- Lifts a 6 kg drone, as one of four rotors. This one turns clockwise seen from above.
- Thrust: 16 N in hover at about 6,300 rpm, and 28 N at 8,500 rpm for short peaks, with at most 0.58 N m.
- Datum: the motor's shaft, 4 mm across, which stands 3.5 mm out of a bell whose end is flat, 31 mm across. The bell has two M3 threads 12 mm apart, 4 mm deep.
- On one motor the propeller stands on top of the bell; on the other it hangs below. It lifts upward on both.
- The nearest other propeller sweeps to within 188 mm of the shaft.
- Weather: dust, showers, 0 to 40 °C.
- Needed: 4,000 a year.

A diameter of 330 mm keeps the hover power low and leaves 23 mm to the neighbouring sweep. Both blades and the hub are one moulding in PA6-GF30, filled through the hub, whose sprue is then drilled out as the 4.1 mm bore.

The blade angle is 22° between 38 and 60 mm from the shaft and falls to 12° at the tip, where the blade moves faster. Seen from above, the chord is widest, 32 mm, at 38 mm.

At full thrust each blade carries 14 N, about 100 mm outside the hub: 1.4 N m. The root section, 18 x 4.1 mm, has about 30 mm³, so bending puts some 47 MPa on it, and about 27 MPa in hover. At 8,500 rpm the blade's own pull, roughly 550 N over 58 mm², adds about 10 MPa. Fatigue is to be tested.

The hub is 5 mm thick and seats flat both on top of a bell and under one. At 4.4 mm, even about the blades' middle, it would seat only on top: the cambered blade roots would rise above its upper face, by about 0.4 mm at the edge of the bell's flat, and meet a hanging bell first. The upper face therefore lies 0.6 mm higher, which leaves about 0.2 mm between roots and bell. M3 x 8 screws reach 3 mm into the bell's threads.

The model, in FreeCAD:

```python
"""Lift propeller CW."""

import math
import FreeCAD as App
import Part
from FreeCAD import Vector

DRAFT = 1
LIFT_MOTOR = dict(shaft=4)
LIFT_BLADE = [(0, 9, -9, 0, 4.1), (13, 9, -9, 1, 4.1), (24, 10, -13, 14, 3.8), (38, 11, -21, 22, 3.2), (60, 12, -18, 22, 2.7), (100, 10, -13, 17.5, 2.3),
              (140, 7, -8, 14, 1.9), (160, 6, -5, 12.5, 1.6), (165, 3, -3, 12, 1.3)]
HUB_D = 20
HUB_LOW, HUB_HIGH = -2.2, 2.8  # the upper face clears the cambered blade roots, so that the hub also seats under a bell
HUB_SCREWS = 12


def eased(rows, count, sized):
    """Rows at even steps, on curves that pass through the given ones and never overshoot them."""
    steps = [math.hypot(b[0] - a[0], max(abs(b[i] - a[i]) for i in sized)) for a, b in zip(rows, rows[1:])]
    rates = [[(v - u) / h for u, v in zip(a, b)] for a, b, h in zip(rows, rows[1:], steps)]
    slopes = [rates[0], *([2 * p * q / (p + q) if p * q > 0 else 0 for p, q in zip(a, b)] for a, b in zip(rates, rates[1:])), rates[-1]]
    out = []
    for i in range(count):
        s, k = i * sum(steps) / (count - 1), 0
        while k < len(steps) - 1 and s > steps[k]:
            s, k = s - steps[k], k + 1
        t, h = s / steps[k], steps[k]
        out.append([(1 + 2 * t) * (1 - t) ** 2 * a + t * (1 - t) ** 2 * h * p + t * t * (3 - 2 * t) * b + t * t * (t - 1) * h * q
                    for a, b, p, q in zip(rows[k], rows[k + 1], slopes[k], slopes[k + 1])])
    return out


def blade_rows(rows):
    """Both blades from tip to tip: x, middle and half of the chord as seen along the shaft, slope, thickness, and which edge leads."""
    half = [(r, (lead + trail) / 2, (lead - trail) / 2, math.tan(math.radians(pitch)), t, min(r / 25, 1)) for r, lead, trail, pitch, t in rows]
    return eased([(-r, -mid, w, -slope, t, -nose) for r, mid, w, slope, t, nose in half[:0:-1]] + half, 51, (1, 2))


def blades(rows):
    sections = []
    for x, mid, w, slope, t, nose in blade_rows(rows):
        ring = [(math.sin(k * math.pi / 8), math.cos(k * math.pi / 8)) for k in range(16)]
        points = [Vector(x, mid + w * u, w * u * slope + t / 2 * math.hypot(1, slope) * (v * (1 + 0.3 * nose * u) + 0.35 * abs(nose) * v * v)) for u, v in ring]
        curve = Part.BSplineCurve()
        curve.interpolate(Points=points, PeriodicFlag=True, Parameters=[float(k) for k in range(17)])
        sections.append(Part.Wire([curve.toShape()]))
    return Part.makeLoft(sections, True, False, False, 8)


def propeller_hub(d, low, high):
    r, lean = d / 2, math.tan(math.radians(DRAFT))
    points = [(0, low), (r + low * lean, low), (r, 0), (r - high * lean, high), (0, high), (0, low)]
    profile = Part.Face(Part.makePolygon([Vector(0, y, z) for y, z in points]))
    return profile.revolve(Vector(0, 0, 0), Vector(0, 0, 1), 360)


def make_lift_propeller_ccw():
    propeller = blades(LIFT_BLADE).fuse(propeller_hub(HUB_D, HUB_LOW, HUB_HIGH)).removeSplitter()
    bores = [Part.makeCylinder((LIFT_MOTOR["shaft"] + 0.1) / 2, 10, Vector(0, 0, -5))]
    bores += [Part.makeCylinder(3.2 / 2, 10, Vector(x, 0, -5)) for x in (HUB_SCREWS / 2, -HUB_SCREWS / 2)]
    return propeller.cut(bores).removeSplitter()


shape = make_lift_propeller_ccw()

result = shape.mirror(Vector(0, 0, 0), Vector(1, 0, 0))
Part.show(result)
```
